On the stern of an underwater vehicle, each propeller needs a guard that keeps fingers and tether off the blade tips, and that also seats the motor on the tail. Distances count aft from the motor's foot. The foot is 28 mm across, with four M3 threads on a 19 mm circle; the screws come from inside the tail, through a flat face 36 mm across with an 8.3 mm centring hole. The motor's 5 mm lead passes the same face through a 6.4 mm hole, 9.5 mm off the axis toward the second propeller and midway between two screws. The rotor, also 28 mm across, spins from 8 mm on. The propeller's hub, 33 mm across, starts at 11.5 mm; its blades, 94 mm across, lie between 18 and 25 mm. The second propeller's axis is 118 mm away. Thrust is 27 N at 3500 rpm and 41 N at full throttle, either way, and the rim may be knocked with 50 N. Twenty a year, for fresh and sea water.

Ring, struts and motor seat have to be true to one axis, because the blade tips run close. As one piece of sintered PA12, printed with the axis upright, they need no fitting.

The ring's bore is 96 mm, 1 mm clear of the tips. It is 21 mm long, from 6 to 27 mm, so it covers the blades on both sides. Its inlet is rounded and it thins toward the rear. At 105 mm outside, it leaves 13 mm to its twin.

The ring guards the tips from the side only. Ahead and behind, 31 mm stand open between hub and ring, and from behind a finger or a slack tether meets the blades after 2 mm. So each opening needs a grille, with square holes of 4.8 mm between 1.2 mm bars, 5 mm or more from the blades, so that neither a fingertip nor a loop of the tether reaches them. The front one is printed between the struts, from 6.4 to 9.4 mm, and ends 8.6 mm ahead of the blades. A push of 10 N on its longest bar alone, 59 mm from strut to strut, would bend it with 10 × 59 / 8 / 1.8 = 41 MPa, close to the 48 MPa or so at which sintered PA12 breaks; the bars that cross it every 6 mm share the push.

The rear grille is a piece of its own, which comes off for the propeller. It is asked of its designer with a 4 mm rim on the ring's end, four ears for M3 × 10 screws, a 35 mm hole for the hub, and bars 5 mm deep that start at 31 mm, 6 mm behind the blades; a push of 50 N may not bring them against the blades. For its screws, the ring has four bosses with stainless M3 heat-set inserts, on a 105 mm circle. They stand behind the struts, where they take nothing from the 13 mm to the twin.

The bars leave 64% of each opening free. Grilles cost thrust, which is still to be measured with them on. Until the rear one is fitted, the guard misses its need from behind: the vehicle's arming key is pulled before hands come near, and the tether is kept from going slack at the stern.

The motor's foot sits in a 28.4 mm recess on a 3 mm base, and a short spigot centres the base on the tail. The motor's thrust passes straight through base and screws, not through the ring. The wall round the rotor clears it by 1.2 mm and ends 2 mm before the hub.

Four struts join ring and seat ahead of the blades, oval, about 12 × 6 mm at the root. A 50 N push along the axis, on one strut alone, bends it with 50 × 32 / 85 = 19 MPa.

The part in CadQuery (millimetres):

```python
"""Duct. z runs aft from the tail's flat face, which lies 3 mm ahead of the motor's foot."""

import math
import cadquery as cq

NACELLE_D = 36
DUCT_D = 105
DUCT_BORE = 96
DUCT_Z = (9, 30)
BASE_T = 3
PILOT_D = 8
MOTOR_D = 28
MOTOR_PCD = 19
MOTOR_BASE_L = 7
NACELLE_L, STRUT_ROWS = 12.5, [(15, 6.5, 12, 6), (50, 14.8, 10, 5.5)]  # radius, middle, chord and thickness of the struts
GRILLE_Z, GRILLE_HOLE, GRILLE_PITCH = (9.4, 12.4), 4.8, 6  # square holes that keep fingertips and tether off the blades
BOSS_D, BOSS_L, INSERT_HOLE = 8.4, 10, (4, 7.5)  # bosses for the rear grille, with M3 x 6 heat-set inserts
CLEAR = {2.5: 2.9, 3: 3.4, 4: 4.5, 5: 5.5, 6: 6.6}


def polar(radius, angle):
    return radius * math.cos(math.radians(angle)), radius * math.sin(math.radians(angle))


MOTOR_HOLES = [polar(MOTOR_PCD / 2, angle) for angle in (45, 135, 225, 315)]

bore, outside, (front, back) = DUCT_BORE / 2, DUCT_D / 2, DUCT_Z
duct = (
    cq.Workplane("XZ")
    .moveTo(bore + 0.8, front + 1.5)
    .threePointArc((bore + 2.3, front), (outside - 0.7, front + 1.5))
    .threePointArc((outside, front + 8), (bore + 1.6, back))
    .lineTo(bore, back)
    .lineTo(bore, front + 6)
    .close()
    .revolve(360, (0, 0, 0), (0, 1, 0))
)
nacelle = cq.Workplane("XY").circle(NACELLE_D / 2).extrude(NACELLE_L)
for angle in (45, 135, 225, 315):
    sections = [
        cq.Wire.makeEllipse(
            chord / 2,
            thickness / 2,
            cq.Vector(*polar(r, angle), z),
            cq.Vector(*polar(1, angle), 0),
            cq.Vector(0, 0, 1),
        )
        for r, z, chord, thickness in STRUT_ROWS
    ]
    nacelle = nacelle.union(cq.Workplane(obj=cq.Solid.makeLoft(sections)))

# front grille, from nacelle to ring
grille_holes = [
    (GRILLE_PITCH * i, GRILLE_PITCH * j)
    for i in range(-8, 9)
    for j in range(-8, 9)
    if GRILLE_PITCH * math.hypot(i, j) < bore + 2
]
grille = (
    cq.Workplane("XY", origin=(0, 0, GRILLE_Z[0]))
    .circle(bore + 1.5)
    .extrude(GRILLE_Z[1] - GRILLE_Z[0])
    .pushPoints(grille_holes)
    .rect(GRILLE_HOLE, GRILLE_HOLE)
    .cutBlind(GRILLE_Z[1] - GRILLE_Z[0])
)
duct = duct.union(nacelle).union(grille)

# the rear grille is screwed on here
boss_places = cq.Workplane("XY", origin=(0, 0, back)).polarArray(outside, 45, 360, 4)
duct = duct.union(boss_places.circle(BOSS_D / 2).extrude(-BOSS_L, combine=False))
duct = duct.cut(boss_places.circle(INSERT_HOLE[0] / 2).extrude(-INSERT_HOLE[1], combine=False))

duct = duct.cut(cq.Workplane("XY", origin=(0, 0, BASE_T)).circle(MOTOR_D / 2 + 0.2).extrude(MOTOR_BASE_L))
# room for the rotor
duct = duct.cut(
    cq.Workplane("XY", origin=(0, 0, BASE_T + MOTOR_BASE_L)).circle(MOTOR_D / 2 + 1.2).extrude(NACELLE_L)
)
pilot = cq.Solid.makeCone(PILOT_D / 2 - 0.4, PILOT_D / 2, 2.5, pnt=cq.Vector(0, 0, -2.5))
duct = duct.union(cq.Workplane(obj=pilot))
duct = duct.cut(cq.Workplane("XY").pushPoints(MOTOR_HOLES).circle(CLEAR[3] / 2).extrude(BASE_T))
duct = duct.cut(cq.Workplane("XY").center(MOTOR_PCD / 2, 0).circle(3.2).extrude(BASE_T))

result = duct
```
